Three antennas stand at the tail of a racing quadcopter that often lands upside down. One holder carries them all and should give way, not snap. Datum: midway between its two M2.5 screws, on the underside of the top plate; sizes in mm.

- The screws are 8 apart and 8 long, and come down through 2.5 of plate. Their nuts, 5 across flats and 2 high, must not turn.
- Standoffs 5.6 across stand 11.5 to each side and 3.3 behind.
- The plate's tail edge is 4.3 behind on the centre line.
- Video antenna: stem 6.5, or a 6.35 barrel; the plug on its lead passes a 4 hole.
- Two receiver antennas in 3 tubes, at least 40 degrees apart.
- All point rearward, at least 25 degrees above level, and are pushed in by hand and held without glue.
- Leads run forward to the boards without sharp bends.
- Yearly need: 1,000.

TPU bends in a bad landing and can grip the antennas by itself, so every bore is made small: 6.2 mm for the stem and 2.8 mm for the tubes. Flared mouths lead them in. How hard they hold should be tested by pulling.

The middle socket rises at 30 degrees. Those beside it splay 22 degrees each way, which puts the tubes 44 degrees apart and still about 28 degrees above level. Each lead continues straight along its socket and comes out in a pocket under the block, so none is kinked.

The block is about 16.6 mm wide, to pass between standoffs with 17.4 mm between their faces. Hexagonal pockets 0.1 mm under size hold the nuts, below a 2.7 mm floor that the screws clamp to the plate.

It is injection moulded with the sockets lying level in the parting, and the block's back is cut to draw that way. The tube bores and screw holes lie askew to the mould, so they are drilled afterwards.

CAD program (CadQuery, mm):

```python
"""Antenna mount. The moulding, with the holes that lie askew to its mould drilled.

The origin lies 31.7 ahead of the brief's datum, at the same height; y points to the tail and z up."""

import math
import cadquery as cq

TOP_T = 2.5
TOP_NOSE = -36.7
NOSE_CORNER = 0.5
TOP_OUTLINE = [(14.4, TOP_NOSE, NOSE_CORNER), (20.4, -27.8, 5), (12.3, -9, 65), (10.4, 18, 62), (17.4, 36.6, 5), (11.4, 40.8, 5), (0, 34.7, 10)]
ANTENNA_SCREW_AT = (4, 31.7)
DRAFT = 1
PLATE_GAP = 0.1  # to the edge of the top plate
BLOCK, BLOCK_H, BLOCK_ROUND = [(0, 28.8, 4), (4.2, 27.4, 6), (8.3, 28.6, 1.5), (8.3, 45, 1.5)], 8.5, 0.8
BLOCK_TOE, BLOCK_BACK = 28.4, 37.5  # where its toe and back are cut off square to the sockets
SOCKET_END, SOCKET_RISE, SOCKET_D, SOCKET_L = (48.9, -0.3), 30, 12.6, 15
TUBE_ASIDE, TUBE_BEHIND, TUBE_SPLAY, TUBE_D, TUBE_L = 8.9, 2.4, 22, 7, 10.5  # from the end of the socket
MOUTH_ROUND, SOCKET_BLEND = 0.6, 0.6
MOUTH_LEAD = 0.6  # leads an antenna into its bore
STEM_D, ANTENNA_TUBE_D = 6.5, 3  # the video antenna's stem (an SMA barrel is 6.35), and the receiver's antenna tubes
SOCKET_BORE, SOCKET_DEPTH, COAX_HOLE = STEM_D - 0.3, 9, 4  # stretches onto the stem; its U.FL plug passes the hole
TUBE_BORE, TUBE_DEPTH, WIRE_HOLE, WIRE_DEPTH = ANTENNA_TUBE_D - 0.2, 7.5, 2, 13  # stretches onto the tube
LEAD_POCKET_AT, LEAD_POCKET = (33.2, -4.2), (12.6, 5.2)  # the three leads run straight out through it
NUT_FLOOR, NUT_GRIP, MOUNT_HOLE = 2.7, 0.1, 2.7  # pockets that grip the nuts, and clearance for M2.5
NUTS = {3: (5.5, 2.4), 2.5: (5, 2)}  # ISO 4032: across flats, height


def along(post, heading, ahead, aside=0):
    """The point so far ahead of a given one along a heading, and so far to its left."""
    c, s = math.cos(math.radians(heading)), math.sin(math.radians(heading))
    return post[0] + ahead * c - aside * s, post[1] + ahead * s + aside * c


def pair(*points):
    """Each point, and its twin on the left side."""
    return [(side * x, y) for x, y in points for side in (1, -1)]


def rounded(corners):
    """A face through corners (x, y, radius), anticlockwise."""
    points = [c[:2] for c in corners]
    face = cq.Sketch().polygon([*points, points[0]])
    for x, y, radius in corners:
        face = face.reset().vertices(cq.selectors.NearestToPointSelector((x, y, 0))).fillet(radius)
    return face.reset()


def symmetric(half):
    """The same, from the corners of the right half."""
    return rounded(half + [(-x, y, r) for x, y, r in reversed(half) if x])


def mouth(side):
    """The place of an antenna socket's end: 0 the middle one, 1 and -1 those beside it. Its z points out along the antenna."""
    fan = cq.Plane((0, *SOCKET_END), (1, 0, 0), (0, *along((0, 0), SOCKET_RISE, 1)))
    return cq.Location(fan) * cq.Location((side * TUBE_ASIDE, 0, -abs(side) * TUBE_BEHIND), (0, 1, 0), side * TUBE_SPLAY)


def pocket(corners, roof):
    """A room under the antenna mount's block, about a point of its roof. Its back falls away square to the sockets, so that the core draws."""
    wider, longer = (SOCKET_D * math.tan(math.radians(angle)) for angle in (DRAFT, SOCKET_RISE + DRAFT))
    half = max(x for x, y in corners)
    return (
        cq.Workplane("XY", origin=roof)
        .polyline(corners).close()
        .workplane(offset=-SOCKET_D)
        .polyline([(x * (1 + wider / half), y + longer * (y > 0)) for x, y in corners]).close()
        .loft(ruled=True)
    )


def antenna_pockets():
    """One for each nut, and one that the leads come out into."""
    hexagon = [along((0, 0), angle, (NUTS[2.5][0] - NUT_GRIP) / math.sqrt(3)) for angle in range(30, 360, 60)]
    x, y = (size / 2 for size in LEAD_POCKET)
    return [pocket([(x, y), (-x, y), (-x, -y), (x, -y)], (0, *LEAD_POCKET_AT)), *[pocket(hexagon, (*at, -NUT_FLOOR)) for at in pair(ANTENNA_SCREW_AT)]]


def antenna_bore(side, bore, depth, hole, length):
    """The bore that grips an antenna, and the hole that takes its lead straight on."""
    room = (
        cq.Workplane("XZ")
        .polyline([(0, 0), (0, -length), (hole / 2, -length), (hole / 2, -depth), (bore / 2, -depth),
                   (bore / 2, -MOUTH_LEAD), (bore / 2 + MOUTH_LEAD, 0)])
        .close()
        .revolve(360, (0, 0, 0), (0, 1, 0))
    )
    return cq.Workplane(obj=room.val().moved(mouth(side)))


def antenna_sockets():
    """A socket for the video antenna between two for the receiver's."""
    sockets = (
        cq.Workplane(cq.Plane(mouth(0)))
        .circle(SOCKET_D / 2).extrude(-SOCKET_L)
        .edges("%CIRCLE").fillet(MOUTH_ROUND)
    )
    for side in (1, -1):
        sockets = sockets.union(cq.Workplane(cq.Plane(mouth(side))).circle(TUBE_D / 2).extrude(-TUBE_L))
    return sockets.edges("%BSPLINE").filter(lambda e: e.Length() > TUBE_D).fillet(SOCKET_BLEND)


def antenna_moulding():
    """A socket for the video antenna between two for the receiver's, on a block under the top plate's tail."""
    part = (
        cq.Workplane("XY", origin=(0, 0, -BLOCK_H))
        .placeSketch(symmetric(BLOCK))
        .extrude(BLOCK_H, taper=DRAFT)
        .faces(">Z").edges().fillet(BLOCK_ROUND)
    )
    # the toe, the back and the underside: a point (y, z) of each, and the heading of the side that stays
    for at, heading in [
        ((BLOCK_TOE, -BLOCK_H), SOCKET_RISE),
        ((BLOCK_BACK, 0), 180 + SOCKET_RISE + DRAFT),
        (SOCKET_END, 90 + SOCKET_RISE),
    ]:
        plane = cq.Plane((0, *at), (1, 0, 0), (0, *along((0, 0), heading, 1)))
        part = part.intersect(cq.Workplane(plane).rect(100, 100).extrude(100))
    plate = cq.Workplane("XY", origin=(0, PLATE_GAP, 0)).placeSketch(symmetric(TOP_OUTLINE)).extrude(TOP_T)
    part = part.union(antenna_sockets()).cut(plate)
    for room in [*antenna_pockets(), antenna_bore(0, SOCKET_BORE, SOCKET_DEPTH, COAX_HOLE, SOCKET_L)]:
        part = part.cut(room)
    return part


part = antenna_moulding()
for side in (1, -1):
    part = part.cut(antenna_bore(side, TUBE_BORE, TUBE_DEPTH, WIRE_HOLE, WIRE_DEPTH))
part = part.cut(cq.Workplane("XY").pushPoints(pair(ANTENNA_SCREW_AT)).circle(MOUNT_HOLE / 2).extrude(-NUT_FLOOR))

result = part
```
